Body of a thin server flash drive; 200,000 a year. Tools open along the thickness only. Black, except bare contact faces.

Datum: middle, front, underside (x, y, z; mm).

- **Bay:** 76 wide; springs earth both sides. Stay within y 107, z 7.5.
- **Carrier:** M3 threads, 4 deep, z 3.75; front x −35.1, 33.3; sides y 99.
- **Board:** 1.57 thick, underside z 2.95, y 3.2–103.6; 70.8 wide, but 60.4 outside y 14–89.3. M2 screws x ±26, y 9, 99.5. Holes: ø3 (−3.5, 99); slot 3 × 3.6 along y (−10.4, 19); ø3.6 (10.4, 19). Rear tab 18.3 wide at x 10.4 takes 31 N. Front tongue x −24 to −16.3.
- **Cover:** 73 wide, y 2–105.9 (from 1 beyond x ±30.4), edge and seats z 6.3, underside z 7, but within x ±30 it falls from y 28 on to z 6.75 at y 0; thumb 40 N. Front lip x −30 to −16, y 0.4, down to z 5.8. M2 screws x ±34.1, y 10.7, 92.6.
- **Controller:** 21 square above the board at (5.8, 80), cooled through filler below.
- **Flash:** four packages under the board, 14 × 18, x ±8.25, ±24.75, y 39.5, down to z 1.95, cooled through filler below.
- **Lights:** x 3.1, 11.1, low in front.
- **Rating label:** 50 × 60, 0.1 thick, sunk in the underside at (0, 44).

Air flows front to rear.

Threads 4 mm deep in a thin body call for thick corners, and the volume pays for a die. I cast the base in aluminium A380, coat it black, then mill the sides, end pads, ledge and board seats bare for earthing.

- **Shell:** floor 1.35, side walls about 2. The room has 4° of draft. The front opening and rear vents run to the top edge and the light notches to the bottom, so no slides are needed.
- **Corners:** four lugs hold the M3 holes, tapped 5 deep, and the cover's screws. Pockets below core them out.
- **Board:** seven bosses are milled to z 2.95. A post of 2.9 fits the ø3 hole with 0.05 play each way and backs up the screws against 31 N; another in the slot stops rotation.
- **Props:** all three posts reach z 6.8, to support the cover under a thumb. The gap is 0.2 at the rear post and 0.12 at the two in front, where the cover has fallen to z 6.92.
- **Heat:** a pedestal to z 1.9 cuts the filler gap under the controller's area from 1.6 to 1.05.

The part in FreeCAD (millimetres):

```python
"""Base. The casting with its sides, end pads, ledge and bosses milled bare, so that they earth the case."""

import FreeCAD as App
import Part
from FreeCAD import Vector
import math

WIDTH, LENGTH, HEIGHT = 76, 112.75, 7.5
CASE_L = 106.2
SIDES = (-1, 1)
RAIL_H, FLOOR = 6.8, 1.35
WALL = 2  # under the cover's ledge
LEDGE_Z = 6.3  # the cover's skirt and seats bear on a ledge and four lands of bare metal
DRAFT_OUT, DRAFT_IN, INNER_R, ROOM_R, COVER_PLAY = 2, 4, 0.8, 1.3, 0.3
STOCK, BOSS_STOCK = 0.5, 0.3  # on the milled faces of the casting
CORNER, FOOT_CHAMFER = 0.4, 0.5
END_WALL_Y = 0.4  # the end wall stands back from the two pads
PAD_EDGES = (-30.8, 29)
OPENING = (-30.4, -14.6)  # the air's inlet, with the service tongue in it
VENTS, VENT_W, VENT_PITCH = 12, 3.4, 5.2  # the air's outlet in the rear wall; four run together round the tab
VENT_X = [(i - (VENTS - 1) / 2) * VENT_PITCH for i in range(VENTS)]
LIGHT_X, WINDOW_W, WINDOW_H, WINDOW_L = (3.1, 11.1), 3.2, 2.8, 3.8  # notches for the two lights
RELIEFS, RELIEF_T = ((6.3, 16.3), (86, 93)), 0.7  # where the right rail is thinner, beside the seats
LUG_X, LUG_Z = 30.8, 6  # the four corners, which hold the blind carrier holes and the cover's screws
BOSS_D, LAND_D, SPOT_D = 5, 3.7, 5.2
BURR_D, BURR_H = 3.2, 0.35  # cast recesses keep the board screws' burrs off the underside
MOUNT_D, MOUNT_Z, MOUNT_SINK = 3, HEIGHT / 2, 3.6
MOUNT_CORE, MOUNT_THREAD_L, MOUNT_DRILL_L = 2.5, 5, 5.8
END_HOLE_X, SIDE_HOLE_Y = (-35.1, 33.3), 99
POCKET, POCKET_X, POCKET_Y = (4.5, 7, 1.3), 34.2, (5, SIDE_HOLE_Y)  # core the lugs out from below
SCREW_D = 2
SEAT_X, SEAT_Y = 34.1, (10.7, 92.6)
COVER_SCREWS = [(s * SEAT_X, y) for y in SEAT_Y for s in SIDES]
BOARD_SCREW_X, BOARD_SCREW_Y = 26, (9, 99.5)
BOARD_SCREWS = [(s * BOARD_SCREW_X, y) for y in BOARD_SCREW_Y for s in SIDES]
SCREW_CORE, THREAD_L, DRILL_L = 1.6, 4.6, 5.2  # in the cover's bosses
POSTS = [(-3.5, 99), (-10.4, 19), (10.4, 19)]
POST_D, POST_ROOT_D, POST_TIP_D = 2.9, 3.7, 2.3  # milled where the board lies; the cast taper above leads it in
SHEET = 0.5
COVER_W = 73
COVER_R = 1.5
COVER_FRONT = 2
EAR_Y = 1
SEAT_R = 3.1
PANEL_X = 30.4
REBATE_X, REBATE_R = COVER_W / 2 + COVER_PLAY, COVER_R + COVER_PLAY
REBATES = [((-REBATE_X, REBATE_X), (COVER_FRONT - COVER_PLAY, LENGTH)),
           *[((s * (PANEL_X - COVER_PLAY), s * REBATE_X), (EAR_Y - COVER_PLAY, SEAT_Y[0])) for s in SIDES]]
BOARD_Z = 2.95
BOARD_Y = (3.2, 103.6)
FINGERS, FINGER_PITCH, FINGER_1_X = 28, 0.6, WIDTH / 2 - 19.5
TAB_X, TAB_W, TAB_PLAY = FINGER_1_X - (FINGERS - 1) * FINGER_PITCH / 2, 18.3, 0.35
CONTROLLER, CONTROLLER_AT = (21, 21, 1.65), (5.8, 80)
PEDESTAL_Z = 1.9
BOARD_PAD = (*CONTROLLER[:2], BOARD_Z - PEDESTAL_Z)
RATING_LABEL, RATING_Y, RECESS = (50, 60, 0.1), 44, 0.15


def outline(z, points, radius=0):
    """A closed polygon at a height, with its corners rounded."""
    points = [Vector(x, y, z) for x, y in points]
    if not radius:
        return Part.makePolygon(points + points[:1])
    corners = []  # start, middle and end of each arc; rounded corners are all square
    for i, point in enumerate(points):
        back = (points[i - 1] - point).normalize()
        ahead = (points[(i + 1) % len(points)] - point).normalize()
        middle = point + (back + ahead) * (radius * (1 - math.sqrt(0.5)))
        corners.append((point + back * radius, middle, point + ahead * radius))
    edges = []
    for i, (start, middle, end) in enumerate(corners):
        edges.append(Part.LineSegment(corners[i - 1][2], start).toShape())
        edges.append(Part.Arc(start, middle, end).toShape())
    return Part.Wire(edges)


def span(z, xs, ys, radius=0):
    """A rectangle between two x and two y."""
    (x0, x1), (y0, y1) = sorted(xs), sorted(ys)
    return outline(z, [(x0, y0), (x1, y0), (x1, y1), (x0, y1)], radius)


def across(width, middle=0):
    return middle - width / 2, middle + width / 2


def drafted(wire, height, draft):
    """A solid that narrows by the draft from a wire on, or widens if the draft is negative."""
    end = wire.makeOffset2D(-abs(height) * math.tan(math.radians(draft)), join=2)  # sharp corners stay sharp
    return Part.makeLoft([wire, end.translated(Vector(0, 0, height))], True, True)


def edges_at(shape, z):
    """The level edges at a height."""
    return [e for e in shape.Edges if abs(e.CenterOfMass.z - z) < 1e-4]


def cones(points, z, foot_d, top_d, height):
    """Upright cones on some points."""
    return [Part.makeCone(foot_d / 2, top_d / 2, height, Vector(x, y, z)) for x, y in points]


def cylinders(points, z, diameter, height):
    """Upright cylinders on some points."""
    return [Part.makeCylinder(diameter / 2, height, Vector(x, y, z)) for x, y in points]


def base_outside():
    """The base's outside as cast, with stock on the sides and end pads."""
    x, front, back = WIDTH / 2 + STOCK, CORNER + 2 * STOCK, CORNER + STOCK
    plan = outline(RAIL_H, [
        (-x + front, -STOCK),
        (PAD_EDGES[0], -STOCK),
        (PAD_EDGES[0], END_WALL_Y),
        (PAD_EDGES[1], END_WALL_Y),
        (PAD_EDGES[1], -STOCK),
        (x - front, -STOCK),
        (x, front - STOCK),
        (x, CASE_L - back),
        (x - back, CASE_L),
        (-x + back, CASE_L),
        (-x, CASE_L - back),
        (-x, front - STOCK),
    ])
    outside = drafted(plan, -RAIL_H, DRAFT_OUT)
    return outside.makeChamfer(FOOT_CHAMFER, edges_at(outside, 0))


def base_windows():
    """What the die leaves open from below: the windows of the two lights, and the recesses for the rating label and the burrs."""
    lights = [
        drafted(span(0, across(WINDOW_W, x), across(2 * WINDOW_L), INNER_R), WINDOW_H, DRAFT_IN)
        for x in LIGHT_X
    ]
    label = drafted(span(0, across(RATING_LABEL[0] + 1), across(RATING_LABEL[1] + 1, RATING_Y), 1), RECESS, 30)
    pockets = [
        drafted(span(0, across(POCKET[0], s * POCKET_X), across(POCKET[1], y), ROOM_R), POCKET[2], 15)
        for s in SIDES for y in POCKET_Y
    ]
    burrs = cones(BOARD_SCREWS, 0, BURR_D, BURR_D - 2 * BURR_H, BURR_H)
    return lights + [label] + pockets + burrs


def base_room():
    """What the die leaves open from above."""
    x = WIDTH / 2 - WALL
    y0, y3 = COVER_FRONT + SHEET, CASE_L - WALL
    y1, y2 = SEAT_Y[0] + BOSS_D / 2, SEAT_Y[1] - BOSS_D / 2
    plan = outline(LUG_Z, [  # round the four lugs
        (-x, y1), (-LUG_X, y1), (-LUG_X, y0), (LUG_X, y0), (LUG_X, y1), (x, y1),
        (x, y2), (LUG_X, y2), (LUG_X, y3), (-LUG_X, y3), (-LUG_X, y2), (-x, y2),
    ], ROOM_R)
    room = drafted(plan, FLOOR - LUG_Z, DRAFT_IN)
    room = room.makeFillet(INNER_R, edges_at(room, FLOOR))
    # over the lugs, the breaks in the ledge beside the seats, and the reliefs in the right rail
    upper = [span(LUG_Z, (-x, x), (y0, y3), ROOM_R)]
    upper += [span(LUG_Z, across(COVER_W + COVER_PLAY), across(2 * (SEAT_R + INNER_R), y), INNER_R) for y in SEAT_Y]
    upper += [span(LUG_Z, (SEAT_X, WIDTH / 2 - RELIEF_T), ys, INNER_R) for ys in RELIEFS]
    for wire in upper:
        room = room.fuse(drafted(wire, RAIL_H - LUG_Z, -DRAFT_IN))
    # opening in the end wall
    opening = span(FLOOR, OPENING, (-ROOM_R, BOARD_Y[0] + ROOM_R))
    return room.fuse(drafted(opening, RAIL_H - FLOOR, -DRAFT_OUT))


def base_vents():
    """The notches in the rear wall, and its gap for the tab. The cover's skirt lies on the bars between them."""
    through = BOARD_Y[1] - WALL, LENGTH
    gaps = [across(TAB_W + 2 * TAB_PLAY, TAB_X)]
    gaps += [across(VENT_W, x) for x in VENT_X if abs(x - TAB_X) > TAB_W / 2]
    vents = []
    for xs in gaps:
        vent = drafted(span(FLOOR, xs, through), RAIL_H - FLOOR, -DRAFT_IN)
        lengthwise = [e for e in edges_at(vent, FLOOR) if e.BoundBox.XLength < 0.01]
        vents.append(vent.makeFillet(INNER_R, lengthwise))
    return vents


def base_casting():
    """The base as it leaves the die."""
    pedestal = drafted(  # heat pedestal
        span(FLOOR, across(BOARD_PAD[0] + 2, CONTROLLER_AT[0]), across(BOARD_PAD[1] + 2, CONTROLLER_AT[1]), 2),
        PEDESTAL_Z - FLOOR,
        30,
    )
    casting = base_outside().cut(base_room()).cut(base_vents()).cut(base_windows())
    return casting.multiFuse(
        [pedestal]
        # the board's bosses
        + cones(BOARD_SCREWS + POSTS, FLOOR, BOSS_D + 0.6, BOSS_D, BOARD_Z + BOSS_STOCK - FLOOR)
        + cones(POSTS, BOARD_Z, POST_ROOT_D, POST_TIP_D, RAIL_H - BOARD_Z)
        + cones(COVER_SCREWS, LUG_Z, LAND_D + 0.2, LAND_D, LEDGE_Z + BOSS_STOCK - LUG_Z)
    )


base = base_casting().common(Part.makeBox(WIDTH, LENGTH, HEIGHT, Vector(-WIDTH / 2, 0, 0)))

spots = cylinders(POSTS, LEDGE_Z, SPOT_D, HEIGHT)
for xs, ys in REBATES:
    rebate = Part.Face(span(LEDGE_Z, xs, ys, REBATE_R)).extrude(Vector(0, 0, HEIGHT))
    base = base.cut(rebate.cut(spots))

# the board's seats
seats = Part.makeCompound(cylinders(BOARD_SCREWS + POSTS, BOARD_Z, SPOT_D, HEIGHT))
seats = seats.cut(cylinders(POSTS, BOARD_Z, POST_D, HEIGHT))
base = base.cut(seats)

for diameter, depth in ((SCREW_D, THREAD_L), (SCREW_CORE, DRILL_L)):
    base = base.cut(cylinders(COVER_SCREWS, LEDGE_Z - depth, diameter, depth))
base = base.cut(cylinders(BOARD_SCREWS, 0, SCREW_D, BOARD_Z))

mouths = [(Vector(x, 0, MOUNT_Z), Vector(0, 1, 0)) for x in END_HOLE_X]
mouths += [(Vector(s * WIDTH / 2, SIDE_HOLE_Y, MOUNT_Z), Vector(-s, 0, 0)) for s in SIDES]
for mouth, inward in mouths:
    sink = Part.makeCone(MOUNT_SINK / 2, MOUNT_D / 2, (MOUNT_SINK - MOUNT_D) / 2, mouth, inward)
    thread = Part.makeCylinder(MOUNT_D / 2, MOUNT_THREAD_L, mouth, inward)
    core = Part.makeCylinder(MOUNT_CORE / 2, MOUNT_DRILL_L, mouth, inward)
    base = base.cut(sink).cut(thread).cut(core)

result = base.removeSplitter()
Part.show(result)
```
